This cup closes the wrist end of an electric gripper, houses its controller and carries 4.4 N m from a 1.5 kg payload lifted at 1 g into a mounting boss 50 across and 6 high, whose top face is z = 0. The boss has a 19 bore, 8.5 deep because it runs on through a 2.5 high spigot underneath, a 2 mm dowel at radius 12 and 45°, and three cone-point M3 screws at 0, 90 and 180° with their axes at z = -3, which must hold the cup and pull it down. Above, a motor 53.9 across sits at z = 18.2 with M2.5 threads at radius 24.3 on the diagonals, a 59 mm housing starts at z = 19.5, a 57 mm board, notched 9.4 wide in to radius 20.4 on the diagonals, lies at z = 5.5 with M2 screws at radius 17.5 on the diagonals and a 13.6 x 5.2 socket facing 270° at z = 9.7, and an 8.1 wide cable lug enters at -19° from z = 5.8 up; 300 a year, indoors.

The cup has to join two round neighbours on one axis, so it is turned from 6061 aluminium, then milled inside and anodised.

An 18.97 spigot centres it in the boss. Its 90° groove has its root at z = -2.7, 0.3 above the screws' axes, so the cone points press on the lower flank and draw the cup down.

The wall is 2 thick. Four pillars, 7 wide, carry the motor at 18.2 and take long M2.5 screws from below. Their heads sit in 2.8 deep counterbores, clear of the boss. Lower down the pillars run inward as ribs that end at z = 4.7, because the 2 mm floor couldn't hold a dowel hole 2.6 deep. A step on them at 5.5 carries the board.

The window is 17 x 7.2, which leaves 1.7 on each side of the socket. The lug's slot is open at the top, so the lug slides in and the housing shuts it there.

The model, in CadQuery:

```python
"""Base cup."""

from math import cos, hypot, radians, sin
import cadquery as cq

LEAD = 0.4  # lead-in of the spigot
PILOT_PLAY = 0.03
CLEAR = {1.6: 1.8, 2: 2.2, 2.5: 2.9, 3: 3.4}
DIAGONAL = (45, 135, 225, 315)
BOSS_H = 6
BOSS_BORE = 19
SET_Z = 3
GROOVE_R = 8
GROOVE_RISE = 0.3
BOSS_DOWEL_R = 12
M25_HEAD_BORE = 5.3
CUP_D, CUP_H, CUP_MOUTH, CUP_BORE = 64, 20, 60.4, 60
CUP_FLOOR, CUP_SPIGOT_H, CUP_SPIGOT_BORE = 2, 7.5, 12
CUP_LEDGE, CUP_SEAT = 19.2, 18.2  # top of the four pillars, and the motor's seat in them
PILLAR_W, PILLAR_R, PILLAR_FILLET = 7, 24.3, 3.2
CUP_SCREW_SEAT = 2.8
RIB_H, POST_H, POST_R = 4.7, 5.5, 17.5  # ribs on the floor, with a step for the controller
CUP_LEVELS = [(PILLAR_R, POST_H, CUP_LEDGE), (POST_R, RIB_H, POST_H), (BOSS_DOWEL_R, CUP_FLOOR, RIB_H)]  # centre of the rib's round end, floor, top
WINDOW_W, WINDOW_H, WINDOW_R, WINDOW_Z, WINDOW_EDGE = 17, 7.2, 1.6, 9.9, 0.4
LEAD_ANGLE = -19  # where the sensor lead leaves the cup
LUG_SLOT_W, LUG_SLOT_Z = 8.6, 5.8
MOTOR_PILOT = 54


def polar(r, angle):
    return r * cos(radians(angle)), r * sin(radians(angle))


CUP_SCREWS = [polar(PILLAR_R, a) for a in DIAGONAL]
BOSS_DOWEL = polar(BOSS_DOWEL_R, DIAGONAL[0])
CONTROLLER_SCREWS = [polar(POST_R, a) for a in DIAGONAL]
DOWEL_SHALLOW = 2.6
DOWEL_SLIP = 2.05
CUP_SPIGOT_R = (BOSS_BORE - PILOT_PLAY) / 2
GROOVE_Z = SET_Z + GROOVE_RISE - BOSS_H
CUP = [(0, 0), (CUP_SPIGOT_BORE / 2, 0), (CUP_SPIGOT_BORE / 2, -CUP_SPIGOT_H), (CUP_SPIGOT_R, -CUP_SPIGOT_H, LEAD), (CUP_SPIGOT_R, 0), (CUP_D / 2, 0, 0.5),
       (CUP_D / 2, CUP_H, 0.3), (CUP_MOUTH / 2, CUP_H, 0.3), (CUP_MOUTH / 2, CUP_LEDGE), (MOTOR_PILOT / 2, CUP_LEDGE, 0.3), (MOTOR_PILOT / 2, CUP_SEAT),
       (PILLAR_R - PILLAR_W / 2 - 0.3, CUP_SEAT), (PILLAR_R - PILLAR_W / 2 - 0.3, POST_H), (0, POST_H)]
CUP_GROOVE = [(BOSS_BORE / 2, GROOVE_Z + GROOVE_R - BOSS_BORE / 2), (GROOVE_R, GROOVE_Z), (BOSS_BORE / 2, GROOVE_Z - GROOVE_R + BOSS_BORE / 2)]


def broken(points):
    """The corners of a half section, with its chamfers."""
    corners = []
    for before, (r, z, *size), after in zip(points[-1:] + points, points, points[1:] + points[:1]):
        for other in (before, after) if size else ():
            step = size[0] / hypot(other[0] - r, other[1] - z)
            corners.append((r + (other[0] - r) * step, z + (other[1] - z) * step))
        if not size:
            corners.append((r, z))
    return corners


def turned(points):
    return cq.Workplane("XZ").polyline(broken(points)).close().revolve(360, (0, 0, 0), (0, 1, 0))


def sink(points, d, depth):
    """Flat-ended holes, upward from the cup's underside."""
    return cq.Workplane("XY").pushPoints(points).circle(d / 2).extrude(depth)


def cup_room(rib_r, floor, top):
    """The cup's inside, round four pillars whose round ends are centred at radius rib_r."""
    return (
        cq.Workplane("XY", origin=(0, 0, floor))
        .circle(CUP_BORE / 2)
        .extrude(top - floor)
        .polarArray(rib_r + CUP_BORE / 2, DIAGONAL[0], 360, 4)
        .slot2D(CUP_BORE + PILLAR_W, PILLAR_W)
        .cutBlind(top - floor)
        .edges("|Z")
        .filter(lambda e: hypot(e.Center().x, e.Center().y) > CUP_BORE / 2 - 0.01 and min(abs(e.Center().x), abs(e.Center().y)) > 1)
        .fillet(PILLAR_FILLET)
    )


cup = turned(CUP).cut(turned(CUP_GROOVE))

lug_slot = (
    cq.Workplane("XY")
    .box(5, LUG_SLOT_W, CUP_H, centered=(True, True, False))
    .translate((CUP_D / 2 - 1, 0, LUG_SLOT_Z))
    .rotate((0, 0, 0), (0, 0, 1), LEAD_ANGLE)
)
cup = cup.cut(lug_slot)

for rib_r, floor, top in CUP_LEVELS:
    cup = cup.cut(cup_room(rib_r, floor, top))

cup = (
    cup.cut(sink(CONTROLLER_SCREWS, 2, POST_H))
    .cut(sink([BOSS_DOWEL], DOWEL_SLIP, DOWEL_SHALLOW))
    .cut(sink(CUP_SCREWS, CLEAR[2.5], CUP_H))
    .cut(sink(CUP_SCREWS, M25_HEAD_BORE, CUP_SCREW_SEAT))
)

window = (
    cq.Workplane("XZ", origin=(0, -CUP_D / 2, WINDOW_Z))
    .rect(WINDOW_W, WINDOW_H)
    .extrude(-5)
    .edges("|Y")
    .fillet(WINDOW_R)
)
# the window's outer rim
rim = cq.selectors.BoxSelector(
    (-WINDOW_W, -CUP_D / 2 - 1, WINDOW_Z - WINDOW_H),
    (WINDOW_W, -CUP_MOUTH / 2, WINDOW_Z + WINDOW_H),
    boundingbox=True,
)
cup = cup.cut(window).edges(rim).chamfer(WINDOW_EDGE)

result = cup
```
